The middle reduction of a small wheel gearbox needs a double gear that turns on a fixed pin. Datum: the lower thrust face round the pin is z = 0.

- Steel pin 2 mm across; upper thrust face at z 9.2.
- Driven by an acetal pinion, module 0.6, 12 teeth, profile shift +0.3, centre 17.4 mm away, z 4.5 to 9.0. The wheel below that pinion has radius 11.4 and fills z 1.2 to 4.5.
- Drives an acetal gear, module 0.6, 50 teeth, shift −0.3, centre 18.6 mm away, z 0.2 to 4.6. That gear's hub, 8 mm across, rises to z 5.3.
- Output at the 50-tooth gear: 0.15 N·m running, 0.35 peak, 85 rpm.
- Greased; should run quietly.
- Two per machine, so 400,000 a year.

The centre distances settle the teeth: 17.4 mm at module 0.6 means 58 teeth in the pair, so the wheel has 46; 18.6 mm means 62, so the pinion has 12. With only 12 teeth it would be undercut, and a profile shift of +0.3 prevents that.

Both mates are acetal. PA6 against it runs more quietly and wears less than a plastic on itself. Wheel and pinion are injection moulded in one piece, so no joint has to carry the torque.

The peak tooth load is 0.35 N·m / 15 mm = 23 N. On 4.4 mm of shared face, with a form factor of 0.3, that is 23 / (4.4 × 0.6 × 0.3) ≈ 29 MPa, which occurs only at peak torque.

The wheel is 3.5 mm wide and starts at z 5.0, 0.4 above the output gear. Its web is recessed 1.4 mm, which evens out the wall and gives the gate a place where nothing rubs. The bore is 2.2 mm, and the gear has 0.4 mm of end play.

The model, in CadQuery:

```python
"""Second cluster gear. Here z = 0 lies 2.4 mm below the lower thrust face, so heights are 2.4 more than in the brief."""

import math
import cadquery as cq

ARM_STAGES = [(0.5, 12, 44), (0.6, 12, 46), (0.6, 12, 50)]  # module, pinion, wheel: 58.6 to 1
SHIFT = 0.3  # profile shift of the pinions; the wheels lose as much
GEAR_LOW = 2.6
GEAR_MID = 7.4
GEAR_TOP = 11.4
WEB_RECESS = 1.4


def polar(r, angle):
    return r * math.cos(math.radians(angle)), r * math.sin(math.radians(angle))


def level(z):
    return cq.Workplane("XY", origin=(0, 0, z))


def teeth(module, count, shift, start, end):
    """Spur gear with 20 degree involute flanks. A pinion has a tooth toward +x, a wheel a gap toward -x."""
    pitch, pressure = module * count / 2, math.radians(20)
    base, tip, root = pitch * math.cos(pressure), pitch + module * (1 + shift), pitch - module * (1.25 - shift)
    thick = module * (math.pi / 2 + 2 * shift * math.tan(pressure) - 0.1)  # 0.2 modules of backlash in a pair

    def half(r):
        roll = math.acos(min(base / r, 1))
        return math.degrees(thick / (2 * pitch) + math.tan(pressure) - pressure - math.tan(roll) + roll)

    radii = [root, (root + tip) / 2, tip]
    first = 0 if shift > 0 else 180 + 180 / count
    outline = level(start).moveTo(*polar(root, first - half(root)))
    for k in range(count):
        middle = first + 360 * k / count
        rise = [polar(r, middle - half(r)) for r in radii]
        fall = [polar(r, middle + half(r)) for r in radii[::-1]]
        outline = (
            outline.threePointArc(rise[1], rise[2])
            .lineTo(*fall[0])
            .threePointArc(fall[1], fall[2])
        )
        if k < count - 1:
            outline = outline.lineTo(*polar(root, middle + 360 / count - half(root)))
    return outline.close().extrude(end - start)


stage = 1
wheel_z = (GEAR_MID, GEAR_TOP - 0.5)
pinion_z = (GEAR_LOW, GEAR_MID)
hub_z = (GEAR_TOP - 0.5, GEAR_TOP)

(module, _, count), (next_module, pinion, _) = ARM_STAGES[stage:stage + 2]
web = level(hub_z[0]).circle(module * (count - 9) / 2).circle(6 / 2).extrude(-WEB_RECESS)
bore = level(GEAR_LOW - 1).circle(2.2 / 2).extrude(GEAR_TOP - GEAR_LOW + 2)

result = (
    teeth(module, count, -SHIFT, *wheel_z)
    .union(teeth(next_module, pinion, SHIFT, *pinion_z))
    .union(level(hub_z[0]).circle(5 / 2).extrude(hub_z[1] - hub_z[0]))
    .cut(web)
    .cut(bore)
)
```
